One leg of a measuring bridge is an upright 6061 box tube, 82 × 132 mm inside with 4 mm inner corners, that ends 3 mm above a granite table. It floats on a single air pad on the tube's axis, and this part passes the leg's weight to the pad's stud: about 710 N at rest, 1000 N at most. The stud is M12 × 1 and needs 20 mm of thread starting 24 mm above the table, with a lock nut on top. A spanner reaches the nut through a hole in the leg whose lower edge is 45 mm above the table. A 4 mm air tube comes down the leg to the pad, 45 mm from the axis along the tube's long side. 60 a year.

The thread sets the thickness. The block runs from 24 to 44 mm above the table, which gives the stud its full 20 mm and ends just under the access hole, so the lock nut is in reach. At 20 mm thick, 1000 N in its middle hardly stresses it.

It is a plug, milled to its own tube with 0.1 mm of play on each side. An extruded tube this wide can be half a millimetre or more off inside, and a plug of a fixed 81.8 × 131.8 mm, with only 0.2 mm of play in all, may then not go in. So the lowest 41 mm of each tube, as far as the plug reaches, is measured first at its narrowest, and its plug is milled 0.2 mm smaller than that in both directions and kept with that tube. The model below takes the two measured widths as `SLIM_BORE`. They stand at the nominal 82 × 132 mm, which gives a plug of 81.8 × 131.8 mm. Its corners have a radius of 5 mm to clear the tube's 4 mm. It is milled from 6061 plate, the leg's own alloy, so that it can be welded in from below and coated with the leg; the thread is masked.

A 14 mm hole, 45 mm from the axis, passes the air tube straight down to the pad. It leaves nearly 14 mm of metal to the edge and 32 mm to the stud's thread.

The part in FreeCAD (millimetres):

```python
"""Slim leg foot."""

import FreeCAD as App
import Part
from FreeCAD import Vector

TABLE_Z = 677
GUIDE_Y = 1565  # middle of the guide covers and the drive leg
STUD_D = 12
GAP, WALL = 24, 20  # from a guide face to the wall that holds the stud; that wall
DAYLIGHT = 1006
BEAM_D = 120
BEAM_H = 220
BEAM_Y = (8, 1688)
BEAM = Vector(300, 0, TABLE_Z + DAYLIGHT + BEAM_H / 2)
SLIM = (90, 140)
SLIM_WALL = 4
SLIM_R = 8
SLIM_BORE = (82, 132)  # nominal; for each leg, enter the smallest widths measured inside its lower end
SLIM_AT = Vector(BEAM.x - SLIM[0] / 2, BEAM_Y[0] + SLIM[1] / 2, TABLE_Z)

LEG_SEAT = Vector(-BEAM_D / 2, GUIDE_Y, -BEAM_H / 2)
AIR_WAY_D = 14
BEAM_AIR = [LEG_SEAT, Vector(-45, 123, -BEAM_H / 2)]

SLIM_IN = [v / 2 for v in SLIM_BORE]
SLIM_AIR = BEAM_AIR[1] + BEAM - SLIM_AT


def slim_plug(low, height):
    x, y = SLIM_IN[0] - 0.1, SLIM_IN[1] - 0.1
    plug = Part.makeBox(2 * x, 2 * y, height, Vector(-x, -y, low))
    corners = [e for e in plug.Edges if e.BoundBox.ZLength > height / 2]
    plug = plug.makeFillet(SLIM_R - SLIM_WALL + 1, corners)
    return plug.cut(Part.makeCylinder(AIR_WAY_D / 2, height, Vector(SLIM_AIR.x, SLIM_AIR.y, low)))


foot = slim_plug(GAP, WALL)
foot = foot.cut(Part.makeCylinder(STUD_D / 2, WALL, Vector(0, 0, GAP)))

result = foot
Part.show(result)
```
